A charging socket sits in the flat steel tail of a firefighting robot. It needs a surround that guards it from knocks and carries a removable window.

From the socket's centre, across and up:
- The socket stands 9 mm out from the tail, with a 30 mm flange.
- The tail has four M4 threads at ±68, ±46 mm.
- The window is 3 mm thick and held by two M5 thumb screws, 12 mm long, at ±68, 0 mm.
- A gloved hand must reach the plug through a clear opening of at least 105 x 68 mm.
- The socket seals itself; spray may enter the surround.

One per robot, 100 a year.

The socket's 9 mm sets the depth. A 12 mm plate leaves 3 mm between socket and window, and gives the thumb screws 9 mm of thread after they pass the pane.

Everything else is an outline with holes, so the frame is laser-cut from one piece of 6061-T6, then drilled and tapped. Folding it from sheet would leave corners to weld and no depth for the threads. Bare 6061 withstands the water.

The opening is 122 x 78 mm, inside an outline of 150 x 106. That leaves a rim 14 mm wide, with all six holes on its middle line. Four 4.5 mm holes take the M4 screws into the tail, and two M5 threads in the short sides take the thumb screws. The corners are rounded, 7 mm outside and 6 mm inside.

The model, in build123d:

```python
"""Hatch frame."""

from build123d import *

CLEAR = {3: 3.4, 4: 4.5, 5: 5.5, 6: 6.6, 8: 9, 10: 11, 12: 13.5, 16: 16.5}
SIDES = (-1, 1)
HATCH_W = 150
HATCH_H = 106
HATCH_RIM = 14
HATCH_T = 12
HATCH_SCREWS = [(a * (HATCH_W - HATCH_RIM) / 2, b * (HATCH_H - HATCH_RIM) / 2) for a in SIDES for b in SIDES]
PANE_SCREWS = [(a * (HATCH_W - HATCH_RIM) / 2, 0) for a in SIDES]


def bores(plane, points, d, depth):
    """Holes that go down from a plane."""
    with Locations(plane), Locations(*points):
        Cylinder(d / 2, depth, align=(Align.CENTER, Align.CENTER, Align.MAX), mode=Mode.SUBTRACT)


with BuildPart() as frame:
    with BuildSketch():
        RectangleRounded(HATCH_W, HATCH_H, 7)
        RectangleRounded(HATCH_W - 2 * HATCH_RIM, HATCH_H - 2 * HATCH_RIM, 6, mode=Mode.SUBTRACT)
    extrude(amount=HATCH_T)
    bores(Plane.XY.offset(HATCH_T), HATCH_SCREWS, CLEAR[4], HATCH_T)
    bores(Plane.XY.offset(HATCH_T), PANE_SCREWS, 5, HATCH_T)

result = frame.part
```
